A hand grip that carries a welding torch has to be fixed to a robot's standard tool face, ISO 9409-1-50-4-M6. From the face's centre there are four M6 threads, 7.5 mm deep, on a 50 mm circle at 45°, a 6 mm dowel hole on the same circle at 0°, and a recess of 31.5 mm, 6 mm deep.

The grip has a flange of 62 mm and a pilot of 35.96 mm that stands 2.5 mm out. Four M5 screws on a 22 mm circle, at 0°, come through it and reach 12 mm beyond the flange. Grip and torch weigh 2.4 kg, and the wrist can turn them with up to 28 N m. The welder pushes the grip by hand, so no screw should lie under the fingers. 200 a year.

The two screw circles differ, so a disc between them takes both sets. Both go in from the grip's side: first the M6 screws fix the disc to the robot, then the M5 screws fix the grip to the disc. It is turned from 6061, drilled and black anodised.

The M6 heads sit in counterbores 8 mm deep, which leaves 6 mm of metal beneath in a 14 mm disc. An M6 × 12 screw then has 6 mm of thread in the robot. The counterbores end at a radius of 30.5 mm, so the grip's 62 mm flange covers them. The M5 threads go right through the middle and use the full 9 mm that the screws offer.

The pilot is 31.42 mm, 0.08 under the recess. Pilot and dowel both locate the disc, and without this play they might not enter together. The pilot is 4 mm long and stays clear of the recess's floor. The dowel is pressed into the disc, so it stays there when the tool is changed.

The model, in FreeCAD:

```python
"""Grip adapter."""

import FreeCAD as App
import Part
from FreeCAD import Vector
import math

CLEAR = {2: 2.4, 2.5: 2.9, 3: 3.4, 4: 4.5, 5: 5.5, 6: 6.6, 8: 9, 10: 11}
COUNTERBORE = {3: 6.5, 4: 8, 5: 10, 6: 11, 8: 15, 10: 18}
LEAD_IN = 0.5
SLIP = 0.04
ISO_RECESS = 31.5
ISO_CIRCLE = 50
ADAPTER_D = 74
ADAPTER_H = 14
GRIP_PILOT = 36


def bolt_circle(d, count, z, start=0):
    angles = [math.radians(start + k * 360 / count) for k in range(count)]
    return [Vector(d / 2 * math.cos(a), d / 2 * math.sin(a), z) for a in angles]


def half_section(*corners):
    """The half section of a round piece from its corners (diameter, z), or (diameter, z, chamfer)."""
    spots, points = [Vector(c[0] / 2, 0, c[1]) for c in corners], []
    for k, corner in enumerate(corners):
        sides = (spots[k - 1], spots[(k + 1) % len(spots)])
        points += [spots[k] + (side - spots[k]).normalize() * corner[2] for side in sides] if len(corner) > 2 else [spots[k]]
    return Part.Face(Part.makePolygon(points + [points[0]]))


def adapter_holes():
    holes = []
    # tool screws
    for at in bolt_circle(ISO_CIRCLE, 4, ADAPTER_H, 45):
        holes.append(Part.makeCylinder(CLEAR[6] / 2, ADAPTER_H + 2, at + Vector(0, 0, -ADAPTER_H - 1)))
        holes.append(Part.makeCylinder(COUNTERBORE[6] / 2, 8 + 1, at + Vector(0, 0, -8)))
    # grip screws
    for at in bolt_circle(22, 4, ADAPTER_H - 3):
        holes.append(Part.makeCylinder(5 / 2, ADAPTER_H + 3, at + Vector(0, 0, -ADAPTER_H - 2)))
    # tool dowel
    for at in bolt_circle(ISO_CIRCLE, 1, 0):
        holes.append(Part.makeCylinder(5.98 / 2, 7 + 1, at + Vector(0, 0, -1)))
    return holes


def make_grip_adapter():
    pilot = ISO_RECESS - 2 * SLIP
    section = half_section((0, -4), (pilot, -4, LEAD_IN), (pilot, 0), (ADAPTER_D, 0, 1), (ADAPTER_D, ADAPTER_H, 2.5), (GRIP_PILOT, ADAPTER_H, LEAD_IN),
                           (GRIP_PILOT, ADAPTER_H - 3), (0, ADAPTER_H - 3))
    adapter = section.revolve(Vector(0, 0, 0), Vector(0, 0, 1), 360)
    for hole in adapter_holes():
        adapter = adapter.cut(hole)
    return adapter


result = make_grip_adapter()
Part.show(result)
```
